- This wall closes one end of a wooden tissue box and holds the box's sliding bottom shut by friction.
- It stands between two long walls 122 mm apart, which reach 13 mm past its inner face. One flat veneer covers its outer face and their ends.
- Heights are from the table, on which it stands. A top panel rests on it at 75 mm.
- The bottom is a 3 mm board that slides toward the wall with its underside at 6 mm, in grooves in the long walls. Its leading end is 1.88 mm thick, less a 1 mm chamfer on the lower edge, and thickens at 12° on the upper side.
- Shut, that end should be tight 3 mm past the inner face, with 1 mm of further travel for wear.
- A finger pushes it home with 10 N.
- Rooms are dry in winter and damp in summer; the long walls must keep their distance.
- 500 a year.

Pine does, with its grain running from one long wall to the other: wood hardly moves along the grain, so the 122 mm stays put all year.

The block is 13 mm thick, flush with the long walls' ends, and 75 mm high. Its one feature is the seat for the board's nose. At 3 mm from its tip the nose is 1.88 + 3 x tan 12° = 2.52 mm thick, so a 2.5 mm seat grips it there. The depth is 4.5 mm: 3 mm for the nose, 1 mm for wear and 0.5 mm spare, so the nose never strikes the floor first. Behind it 8.5 mm of wood remains.

The seat's lower flank is 6 mm up, level with the board's underside. It is routed from the lower edge as the gauge, like the long walls' grooves, so that they line up. The cut runs the full width, with no stopped ends.

The model, in FreeCAD:

```python
"""Closed end wall."""

import FreeCAD as App
import Part
from FreeCAD import Vector

CAVITY_W = 122
WALL_T = 13
WALL_H = 75  # 66 clear over the bottom, for refills up to 64 high
PLAY = 0.5
LIP = 6  # from the rim to the groove
SEAT_W = 2.5
NOSE_L = 3  # in the seat
TAKE_UP = 1  # further travel left for scatter and wear
SEAT_D = NOSE_L + TAKE_UP + PLAY

wall = Part.makeBox(WALL_T, CAVITY_W, WALL_H, Vector(-WALL_T / 2, -CAVITY_W / 2, 0))

# Seat for the bottom's nose
seat = Part.makeBox(
    SEAT_D, CAVITY_W, SEAT_W, Vector(WALL_T / 2 - SEAT_D, -CAVITY_W / 2, LIP)
)

result = wall.cut(seat)
Part.show(result)
```
